- A soft foot under each motor socket of a 75 g drone. Four per craft, 800,000 a year.
- It fits a 2.0 mm round hole, 1.5 mm long, in the socket's flat underside. That flat is 8.6 mm across.
- Above the hole there is 3.2 mm of free height below the motor.
- It must go in by hand from below and stay in.
- Landing: 5 N upward, with up to 3.5 N sideways if the craft drifts.
- Keep the socket at least 3 mm off the ground, and don't mark furniture.

A soft, non-marking foot that snaps into a hole can be a single piece of silicone. It is compression moulded, parted at its shoulder, and flexible enough for the barb to strip out of the mould.

The foot is 4.4 mm across and 3.6 mm tall below its shoulder, 6.1 mm with stem and barb. Its shoulder bears on the socket's underside, so the landing force doesn't pass through the stem: 5 N over the shoulder's 12 mm² is about 0.4 MPa. The toe is rounded, so it meets the floor gently, but silicone grips and won't reliably slide when the craft drifts. The 3.5 N then acts 3.6 mm below the shoulder and tips the foot with 12.6 N mm, while the 5 N holds it flat with 5 × 2.2 = 11 N mm at most. The barb must hold the rest: at least 0.7 N, and more as the shoulder's soft edge gives. That so soft a barb holds this is not shown, so try moulded feet under both loads before the order. If one works out of its hole, widen the shoulder to 8 mm, for which the flat has room: the 5 N then holds with up to 20 N mm.

The stem is 2.1 mm in the 2.0 mm hole, a light squeeze that stops rattle. Above the hole a 2.8 mm barb holds it in. The barb tapers to 1.5 mm at its tip, which starts easily in the hole, and it is 1 mm tall, well inside the free height.

The model, in CadQuery:

```python
"""Foot tip."""

import cadquery as cq

POD_Z = 3.6
FOOT_R = 2.2
FOOT_STEM_D, FOOT_STEM_L = 2.0, 1.5

stem, top = FOOT_STEM_D / 2 + 0.05, POD_Z + FOOT_STEM_L

foot = (
    cq.Workplane("XZ")
    .moveTo(0.6, 0)
    .threePointArc((FOOT_R - 0.47, 0.47), (FOOT_R, 1.6))
    .lineTo(FOOT_R, POD_Z)
    .lineTo(stem, POD_Z)
    .lineTo(stem, top)
    .lineTo(stem + 0.35, top)
    .lineTo(stem + 0.35, top + 0.3)
    .lineTo(stem - 0.3, top + 1)
    .lineTo(0, top + 1)
    .lineTo(0, 0)
    .close()
    .revolve(360, (0, 0, 0), (0, 1, 0))
)

result = foot
```
